A pool robot's driven wheel has a ring of gear teeth inside, open toward the body. Cover that open side, so that stones, hair and fingers stay out.

Take the wheel's axis as zero, y forward, z up. The cover stands still. It lies on ribs of the side plate. A hub 17 mm across passes through the middle and ends 2 mm beyond those ribs, and a washer of 20 mm lies on the hub's end. Two round bosses of 15 mm also pass through, at (−71.5, −19.2) and (47.6, −56.7). Two plate screws with 8 mm heads are driven from outside, after the cover is in place, at (47, −7) and (−38, −59). Their heads end 2 mm below the tops of the ribs.

The turning wheel's inner face is 3 mm beyond the hub's end. Its teeth reach out to radius 90.5, and the tyre's inner lip begins at 99.5. The floor is 107 below the axis. There is no load but knocks from gravel, in chlorinated water. 60,000 a year, two a machine.

The space between ribs and washer is 2 mm, so the guard is a flat disc 2 mm thick. I mould it in ABS, which takes knocks from gravel and needs no finishing.

At a radius of 102 mm it reaches 2.5 mm past the tyre's inner lip. Anything on its way to the teeth must turn through the 3 mm gap behind the wheel, or slip past the plate screws' heads, which lie 2 mm behind their holes in the disc. That stops fingers and larger stones, but the disc alone would let in hair and grit under 3 mm. So a ring of soft polyester pile, 5 mm wide and 4 mm high, is glued to the face that looks at the wheel, from radius 96 to 101. It is cut from pile fabric in four arcs. It laps the tyre's lip by 1.5 mm and is pressed down by 1 mm, which bridges the gap all the way round. I don't take nylon, because the pool's chlorine attacks it. Water still passes through the pile, and fine sand with it.

An EPDM plug closes each screw hole. It is pushed in once the plate screws are tight, before the wheel goes on. Its neck fills the 9 mm hole, and its lips are 11 mm across and 1.2 mm thick, so the inner one stays 0.8 mm clear of the screw's head and the outer one 1.8 mm clear of the wheel. The disc's rim stays 5 mm off the floor, and its edges are rounded by 0.8 mm.

No screws of its own are needed. The centre hole is 17.2 mm, so the 20 mm washer laps it by 1.4 mm all round and holds the disc on the ribs. The two bosses pass through holes of 15.4 mm and keep it from turning. Two more holes, 9 mm across, let the plate screws and their heads through.

Both faces of the disc are flat and alike, so the same disc serves the left and the right wheel; only the pile goes on the other face. Pile and plugs are pieces of their own, so the program builds the disc alone.

The part in FreeCAD (millimetres):

```python
"""Wheel guard. The black disc that closes the inner side of a front wheel.

Drawn flat, with the wheel's axis as zero: x here is the brief's y (forward), y is its z (up), and z runs along the axle, toward the right wheel.
"""

import math
import FreeCAD as App
import Part
from FreeCAD import Vector

WHEELBASE = 276
FRONT_R = 107
FRONT_AXLE = (WHEELBASE / 2, FRONT_R)
MODULE = 2
RING_TEETH = 88
PINION_TEETH = 14
BRUSH_ANGLE = 310
LAY_ANGLE = 195


def toward(start, length, angle):
    return (start[0] + length * math.cos(math.radians(angle)), start[1] + length * math.sin(math.radians(angle)))


RING_CENTRES = MODULE * (RING_TEETH - PINION_TEETH) / 2
BRUSH_AXIS = toward(FRONT_AXLE, RING_CENTRES, BRUSH_ANGLE)
LAY_AXIS = toward(FRONT_AXLE, RING_CENTRES, LAY_ANGLE)
PLATE_SCREWS = [(185, 100), (100, 48), (-95, 85), (-150, 150)]
THIN = 2
AXLE_BOSS = 17
GUARD_R = 102

from_axle = lambda at: Vector(at[0] - FRONT_AXLE[0], at[1] - FRONT_AXLE[1], 0)

guard = Part.makeCylinder(GUARD_R, THIN)
rims = [e for e in guard.Edges if isinstance(e.Curve, Part.Circle)]
guard = guard.makeFillet(0.8, rims)

holes = [Part.makeCylinder(AXLE_BOSS / 2 + 0.1, THIN)]
for at in (LAY_AXIS, BRUSH_AXIS):
    holes.append(Part.makeCylinder(7.7, THIN, from_axle(at)))
for at in PLATE_SCREWS[:2]:
    holes.append(Part.makeCylinder(4.5, THIN, from_axle(at)))  # plugged once the plate screws are in
guard = guard.cut(holes)

result = guard
Part.show(result)
```
